- Covers the soldered end of a motor's cable and holds the cable's grommet against a 30 N pull.
- Datum: the joint between stator and rear cap, on the motor's flat side; height runs outward.
- Threads in the cap: two M2.5, 3.7 mm behind the joint, 19 mm apart. Screws are 6 mm long with heads 5 × 2.1 mm; at most 3 mm may enter the cap.
- Grommet: neck 7.2 mm wide and 1.5 mm long, starting 5.3 mm ahead of the joint, round-topped, 7.1 mm high; behind it a flange 12 mm wide and 1.5 mm thick.
- Circuit board tab: 9.6 mm wide, 0.65 mm high, about 5 mm behind the joint. Four thin wires run to it from the grommet.
- Room: 10 mm high; motor's rear face 9.5 mm behind the joint.
- 100,000 a year, indoors.

The cover is a small strain-relief bracket as well as a lid, so it is moulded in glass-filled nylon, PA6-GF30. It parts at its open base, has 1° of draft and needs no side cores.

An arch in the 1.5 mm front wall, 7.0 mm wide, drops over the grommet's neck and squeezes it by 0.1 mm a side. A pull sets the flange against that wall. Just behind it the inside widens to 23.5 mm for the flange. Further back it narrows to 11.4 mm for the wires and the tab, which leaves solid material around the screws.

The screws seat 3.3 mm up, so 2.7 mm of thread enters the cap. Sinks 5.4 mm wide clear their heads.

The cover is 8.5 mm high, with sloped sides, and 14 mm long. It ends 0.8 mm short of the motor's rear face.

CAD program (FreeCAD, mm):

```python
"""Cover."""

import math
import FreeCAD as App
import Part
from FreeCAD import Vector

FRONT_LENGTH = 8
STACK_LENGTH = 42.5
STACK_END = FRONT_LENGTH + STACK_LENGTH
ROOM_DRAFT = 3
NOTCH_WIDTH = 11.4
COVER_START, COVER_LENGTH, COVER_WIDTH = 45.2, 14, 26.5
COVER_TOP, COVER_SHOULDER, COVER_CORNER, COVER_BEVEL, COVER_BLEND = 14, 22, 2.2, 2, 0.6
COVER_HEIGHT, LEDGE_HEIGHT, COVER_WALL, COVER_DRAFT = 8.5, 4.5, 1.5, 1
SCREW_FROM_STACK = 3.7
SCREW_PITCH = 19
SCREW_SINK_D = 5.4
SCREW_HOLE = 2.9
SCREW_SEAT = 3.3
CABLE_HEIGHT = 3.5
NECK_D = 7.2
NECK_SQUEEZE = 0.1
SCREW_IN_COVER = STACK_END + SCREW_FROM_STACK - COVER_START
MITRE = math.tan(math.radians(45 / 2))


def symmetric_wire(half):
    """A closed wire through corners (point, radius) and their mirror images in y."""
    corners = half + [(Vector(p.x, -p.y, p.z), radius) for p, radius in reversed(half)]
    bends = []
    for i, (corner, radius) in enumerate(corners):
        back = (corners[i - 1][0] - corner).normalize()
        ahead = (corners[(i + 1) % len(corners)][0] - corner).normalize()
        angle = back.getAngle(ahead) / 2
        reach = radius / math.tan(angle)
        middle = corner + (back + ahead).normalize() * (radius / math.sin(angle) - radius)
        bends.append((corner + back * reach, middle, corner + ahead * reach))
    edges = []
    for i, (start, middle, end) in enumerate(bends):
        edges.append(Part.LineSegment(bends[i - 1][2], start).toShape())
        if corners[i][1]:
            edges.append(Part.Arc(start, middle, end).toShape())
    return Part.Wire(edges)


def drafted(outline):
    """A block of the cover's height on an outline, drawn in towards the top."""
    inset = COVER_HEIGHT * math.tan(math.radians(COVER_DRAFT))
    top = outline(inset).translated(Vector(0, 0, COVER_HEIGHT))
    return Part.makeLoft([outline(0), top], True, True)


def arch(width, height):
    """A round-topped outline on z = 0, its legs splayed for draft."""
    r, lean = width / 2, math.radians(ROOM_DRAFT)
    shoulder = (r * math.cos(lean), height - r + r * math.sin(lean))
    foot = shoulder[0] + shoulder[1] * math.tan(lean)
    right, left = Vector(0, shoulder[0], shoulder[1]), Vector(0, -shoulder[0], shoulder[1])
    top = Part.Arc(right, Vector(0, 0, height), left).toShape()
    legs = Part.makePolygon([left, Vector(0, -foot, 0), Vector(0, foot, 0), right])
    return Part.Face(Part.Wire([top] + legs.Edges))


def cover_outline(inset=0):
    """The cover in plan, from its front face at x = 0."""
    side = COVER_WIDTH / 2
    return symmetric_wire([
        (Vector(inset, side - inset, 0), COVER_BLEND - inset),
        (Vector(COVER_LENGTH - COVER_CORNER - inset * MITRE, side - inset, 0), 0),
        (Vector(COVER_LENGTH - inset, side - COVER_CORNER - inset * MITRE, 0), 0),
    ])


def cover_roof(inset=0):
    """Flat top and sloped sides with a ledge at each foot, all bevelled at the rear."""
    blend = 0 if inset else COVER_BLEND
    end = COVER_LENGTH - inset * MITRE
    sections = []
    for x, depth in ((0, inset), (end - COVER_BEVEL, inset), (end, inset + COVER_BEVEL)):
        half = [(COVER_WIDTH / 2 - depth, -COVER_HEIGHT + depth),
                (COVER_WIDTH / 2 - depth, LEDGE_HEIGHT - depth),
                (COVER_SHOULDER / 2 - depth * MITRE, LEDGE_HEIGHT - depth),
                (COVER_TOP / 2 - depth * MITRE, COVER_HEIGHT - depth)]
        sections.append(symmetric_wire([(Vector(x, y, z), blend) for y, z in half]))
    return Part.makeLoft(sections, True, True)


def cover_block():
    return drafted(cover_outline).common(cover_roof())


def room_outline(inset=0):
    """The room in plan: wide behind the front wall, narrow between the screws."""
    front = COVER_WALL + inset
    step = SCREW_IN_COVER - SCREW_SINK_D / 2 - COVER_WALL - inset
    rear = COVER_LENGTH - COVER_WALL - inset
    wide = COVER_WIDTH / 2 - COVER_WALL - inset
    narrow = NOTCH_WIDTH / 2 - inset
    r = COVER_WALL / 2
    return symmetric_wire([
        (Vector(front, wide, 0), r - inset),
        (Vector(step, wide, 0), r - inset),
        (Vector(step, narrow, 0), r + inset),
        (Vector(rear, narrow, 0), r - inset),
    ])


def cover_room():
    """Room for the grommet, the cable's cores and the board's tab."""
    room = drafted(room_outline).common(cover_roof(COVER_WALL))
    # The arch in the front wall squeezes the grommet's neck; a pull on the cable sets its flange against that wall
    neck = arch(NECK_D - 2 * NECK_SQUEEZE, CABLE_HEIGHT + NECK_D / 2 - NECK_SQUEEZE)
    return room.fuse(neck.extrude(Vector(2 * COVER_WALL, 0, 0))).removeSplitter()


cover = cover_block().cut(cover_room())
for y in (-SCREW_PITCH / 2, SCREW_PITCH / 2):
    hole = Part.makeCylinder(SCREW_HOLE / 2, COVER_HEIGHT, Vector(SCREW_IN_COVER, y, 0))
    sink = Part.makeCone(SCREW_SINK_D / 2, SCREW_SINK_D / 2 + COVER_HEIGHT * math.tan(math.radians(COVER_DRAFT)),
                         COVER_HEIGHT, Vector(SCREW_IN_COVER, y, SCREW_SEAT))
    cover = cover.cut(hole).cut(sink)

result = cover.removeSplitter()
Part.show(result)
```
